This link joins the thigh tube to the knee axle of a load-bearing strut outside the right leg. Datum: the axle's centre, in the middle of the 17 mm thick knee body.
- Axle: 15 mm across, ends 12.6 mm outward, tapped M8. A button-head screw clamps it to the link. The bush flange ends 9.5 mm outward.
- Thigh tube: 14 mm outside, 11 mm bore. Its end is centred 9.5 mm outward, 11 forward, 28 up; it leans 5° forward and 6° inward. A 3 mm cross pin sits 11 mm from its end.
- Stop: an upright 5 mm pin in the body, 4 mm outward and 21 forward, top at 16.5 mm. The link lands on it when the knee is straight.
- The knee bends 143°; the body's rear boss has a 15 mm radius.
- Loads: 400 N down the thigh, 16 N m of sideways tilt, about 550 N on the stop.
- Dusty workshop; 100 a year.

The tube leans two ways and the stop lies inboard of the link, so a flat plate cannot do it. I mill one piece from 7075-T6, from both faces, and then the spigot on an angle plate.

Beside the body the link is an 8 mm cheek that starts 9.6 mm outward, 0.1 clear of the bush flange. Above 16.5 mm it grows inward to 1.5 mm from the middle plane. That shelf lands on the stop pin's end and also carries the tube.

The axle's end sits in a 15 mm bore, 3 mm deep, and the M8 screw pulls it against the web that remains. At 13 kN the face stays shut to 13,000 × 2.5 mm = 32 N m, twice the tilt. A 1.5 mm recess outside partly sinks the screw's head.

The spigot is 22 mm long and 10.8 mm across, which leaves 0.1 mm all round for adhesive; the cross pin backs up the bond. The outer edge is rounded by 2 mm.

CAD program (build123d, mm):

```python
"""Right knee link."""

import math
from dataclasses import dataclass, replace
from functools import cache
from build123d import *

X = Vector(1, 0, 0)
Y = Vector(0, 1, 0)
UP = (Align.CENTER, Align.CENTER, Align.MIN)
LEAD = 0.3  # lead-in of bores and shaft ends
BOND = 0.2  # what a glued spigot is under its tube
END_PLAY = 0.1
PITCH = {3: 0.5, 4: 0.7, 5: 0.8, 6: 1, 8: 1.25, 10: 1.5}
CLEAR = {3: 3.4, 4: 4.5, 5: 5.5, 6: 6.6, 8: 9}
BUSH_FLANGE = 1  # of the PTFE-lined steel bushes; their seats are chamfered by as much
SLIDER_D = 14
SLIDER_WALL = 1.5
SLIDER_BORE = SLIDER_D - 2 * SLIDER_WALL
SPIGOT_L, CROSS_PIN_D, CROSS_PIN_AT = 22, 3, 11  # spring pins; jig-drilled from the faces that butt, tube and spigot are drilled through together after bonding
KNEE_T = 17
KNEE_R = 15
KNEE_NECK_R = 6
AXLE_D = 15
KNEE_LINK_T, KNEE_LINK_EDGE, KNEE_RECESS = 8, 2, 1.5
THIGH_FOOT = Vector(9.5, -11, 28)  # where the thigh's slider ends
THIGH_LEAN = (5, 6)  # forward, so that load locks the knee, and inward
OVERHANG_Z, KNEE_NOSE = 16.5, (21, 19, 2.5)
AXLE_PILOT = 3


def polar(radius, degrees):
    return Vector(radius * math.cos(math.radians(degrees)), radius * math.sin(math.radians(degrees)))


def tangent(first, second):
    """The outward direction, in degrees, of the line that leaves one circle (x, y, radius) for the next, anticlockwise."""
    dx, dy = second[0] - first[0], second[1] - first[1]
    return math.degrees(math.atan2(dy, dx) - math.acos((first[2] - second[2]) / math.hypot(dx, dy)))


def wrapped(*circles):
    """A face inside a line drawn anticlockwise round circles (x, y, radius); 0 is a corner, a negative radius a hollow."""
    edges = []
    for k, (x, y, radius) in enumerate(circles):
        last = circles[k - 1]
        enter, leave = tangent(last, circles[k]), tangent(circles[k], circles[(k + 1) % len(circles)])
        edges.append(Edge.make_line(Vector(last[:2]) + polar(last[2], enter), Vector(x, y) + polar(radius, enter)))
        if radius:
            sweep = (leave - enter) % 360 - 360 * (radius < 0)
            edges.append(Edge.make_three_point_arc(*(Vector(x, y) + polar(radius, enter + sweep * share) for share in (0, 0.5, 1))))
    return Face(Wire(edges))


@dataclass(frozen=True)
class Drilling:
    """A hole from its mouth. kind: drill, flat (flat floor), ream, bore (bored to a flat floor) or tap. head: a counterbore (across, deep)."""
    kind: str
    at: tuple
    into: Vector
    d: float
    depth: float
    through: bool = False
    head: tuple = None
    pitch: float = None
    lead: float = LEAD

    @property
    def thread(self):
        return self.pitch or PITCH[self.d]

    @property
    def pilot(self):
        """The drill that opens it, and how deep that cuts its full size."""
        if self.kind == "tap":
            return math.ceil((self.d - self.thread) * 10 - 1e-6) / 10, self.depth + 3 * self.thread * (not self.through)
        if self.kind == "ream":
            return round(self.d, 1) - (0.2 if self.d <= 13 else 0.25), self.depth + (not self.through)
        return math.floor(4 * self.d - 2) / 4 if self.kind == "bore" else self.d, self.depth

    def mirrored(self):
        return replace(self, at=(-self.at[0], *self.at[1:]), into=Vector(-self.into.X, self.into.Y, self.into.Z))

    def solid(self):
        r, (core, deep) = self.d / 2, self.pilot
        lead = self.lead if self.kind in ("ream", "bore") else 0
        mouth = [(self.head[0] / 2, 0), (self.head[0] / 2, self.head[1]), (r, self.head[1])] if self.head else [(r + lead, 0), (r, lead)]
        if self.through:
            floor = [(r, self.depth - lead), (r + lead, self.depth), (0, self.depth)]
        elif self.kind in ("flat", "bore"):
            floor = [(r, self.depth), (0, self.depth)]
        else:
            floor = [(r, self.depth), (core / 2, self.depth), (core / 2, deep), (0, deep + 0.3 * core)]
        section = Wire.make_polygon([(x, 0, z) for x, z in dict.fromkeys([(0, 0), *mouth, *floor])])
        return Plane(self.at, z_dir=self.into) * Solid.revolve(Face(section), 360, Axis.Z)


def drilled(holes):
    return [hole.solid() for hole in holes]


def other_hand(left):
    with BuildPart() as right:
        add(left)
        mirror(about=Plane.YZ, mode=Mode.REPLACE)
    return right.part


SIDE_VIEW = Plane((0, 0, 0), -Y, -X)  # forward and up; its normal points inward
THIGH_AXIS = Pos(THIGH_FOOT) * Rot(THIGH_LEAN[0], -THIGH_LEAN[1], 0)
LINK_IN = KNEE_T / 2 + BUSH_FLANGE + END_PLAY
LINK_OUT = LINK_IN + KNEE_LINK_T
KNEE_LINK_HOLES = [Drilling("drill", (LINK_IN, 0, 0), X, CLEAR[8], KNEE_LINK_T - KNEE_RECESS, True),
                   Drilling("bore", (LINK_IN, 0, 0), X, AXLE_D, AXLE_PILOT),
                   Drilling("drill", tuple((THIGH_AXIS * Pos(0, -SLIDER_D / 2, CROSS_PIN_AT)).position), Plane(THIGH_AXIS).y_dir, CROSS_PIN_D, SLIDER_D, True)]


def knee_link_outline():
    """The teardrop, with a square tang along the thigh."""
    foot, half = Vector(-THIGH_FOOT.Y, THIGH_FOOT.Z), SLIDER_D / 2
    spot = lambda across, along: tuple(foot + Vector(across, along).rotate(Axis.Z, -THIGH_LEAN[0]))[:2]
    top = SPIGOT_L + KNEE_LINK_EDGE + 1
    return wrapped((0, 0, KNEE_R), KNEE_NOSE, (*spot(half + KNEE_NECK_R, 1), -KNEE_NECK_R), (*spot(half, top), 0), (*spot(-half, top), 0), (*spot(-half - KNEE_NECK_R, 1), -KNEE_NECK_R))


@cache
def knee_link_blank():
    with BuildPart() as blank:
        with BuildSketch(SIDE_VIEW.offset(-LINK_OUT)):
            add(knee_link_outline())
        extrude(amount=LINK_OUT - THIGH_FOOT.X + SLIDER_D / 2 + 1)
        fillet(blank.faces().sort_by(Axis.X)[-1].edges(), KNEE_LINK_EDGE)
        with Locations((LINK_IN, 0, OVERHANG_Z)):  # what is left above lands on the stop pin, and on the body's back at full flexion
            Box(KNEE_T, 6 * KNEE_R, 3 * KNEE_R, align=(Align.MAX, Align.CENTER, Align.MAX), mode=Mode.SUBTRACT)
        with BuildSketch(SIDE_VIEW.offset(-LINK_OUT)):
            add(wrapped((0, 0, KNEE_R - 4.5), (-THIGH_FOOT.Y, THIGH_FOOT.Z - 8, 3.5)))
        extrude(amount=KNEE_RECESS, mode=Mode.SUBTRACT)
    return blank.part


@cache
def make_left_knee_link():
    with BuildPart() as link:
        add(knee_link_blank())
        with Locations(THIGH_AXIS):
            Box(3 * SLIDER_D, 3 * SLIDER_D, 2 * SPIGOT_L, align=UP, mode=Mode.SUBTRACT)
            Cylinder((SLIDER_BORE - BOND) / 2, SPIGOT_L, align=UP)
        chamfer(link.faces().sort_by(Axis.Z)[-1].edges(), 0.5)
        add(drilled(KNEE_LINK_HOLES), mode=Mode.SUBTRACT)
    return link.part


@cache
def make_right_knee_link():
    return other_hand(make_left_knee_link())


result = make_right_knee_link()
```
